Under a rail cart, the supply cable comes in from the floor and has to turn back up to its drum. Please design the wheel that turns it.

- Cable: rubber, 16 mm nominal and 17.9 at most. Bend it no tighter than 7 times its nominal diameter in radius. It pulls with up to 150 N on each side and runs at 20 m/min.
- Axle: a fixed, polished stainless bar of 25 mm, with 250 mm free between two cheeks. The wheel must slide along it by itself to follow the cable 96 mm to each side. The cable may enter up to 5° askew.
- Room: retaining bars leave a radius of 143 mm about the axle.
- Surroundings: scale and dust, no lubrication.

One per cart, 60 a year.

Seven cable diameters make a radius of 112 mm. I take a root diameter of 240, which makes a radius of 7.5 diameters. The rim is 280, so the groove is 20 mm deep and the rim clears the retaining bars by 3 mm.

To travel 96 mm each way between the cheeks, the wheel may be 58 wide at most. At 50 it gets 100 mm each way. That also gives a bore twice as long as its diameter, which helps it slide without tilting.

The groove has a flat root about 5 mm wide between 6 mm radii, and opens to about 37 at the rim. Even the thickest cable rests on the root and not between the flanks, and a skewed one runs in without scraping.

Acetal runs dry on stainless steel, and the pressure is only 300 / (25 x 50) = 0.24 MPa. The bore is 25.3 mm, so that dust does not jam it. At 60 a year I turn it from a slice of rod and cut the groove with a round tool.

CAD program (CadQuery, mm):

```python
"""Guide sheave."""

import cadquery as cq

SHEAVE_D = 280
SHEAVE_ROOT_D = 240
SHEAVE_W = 50
SHEAVE_GROOVE = [(SHEAVE_D / 2 + 1, 19), (SHEAVE_ROOT_D / 2, 6), (SHEAVE_ROOT_D / 2, -6), (SHEAVE_D / 2 + 1, -19)]
SHEAVE_GROOVE_R = 6
SHEAVE_BORE = 25.3
SHEAVE_EDGE = 1

groove_section = (
    cq.Sketch()
    .polygon(SHEAVE_GROOVE + SHEAVE_GROOVE[:1])
    .vertices("<X")
    .fillet(SHEAVE_GROOVE_R)
)
groove = cq.Workplane("XZ").placeSketch(groove_section).revolve(360, (0, 0, 0), (0, 1, 0))

sheave = (
    cq.Workplane("XY", origin=(0, 0, -SHEAVE_W / 2))
    .circle(SHEAVE_D / 2)
    .circle(SHEAVE_BORE / 2)
    .extrude(SHEAVE_W)
    .edges("%CIRCLE")
    .chamfer(SHEAVE_EDGE)
    .cut(groove)
)

result = sheave
```
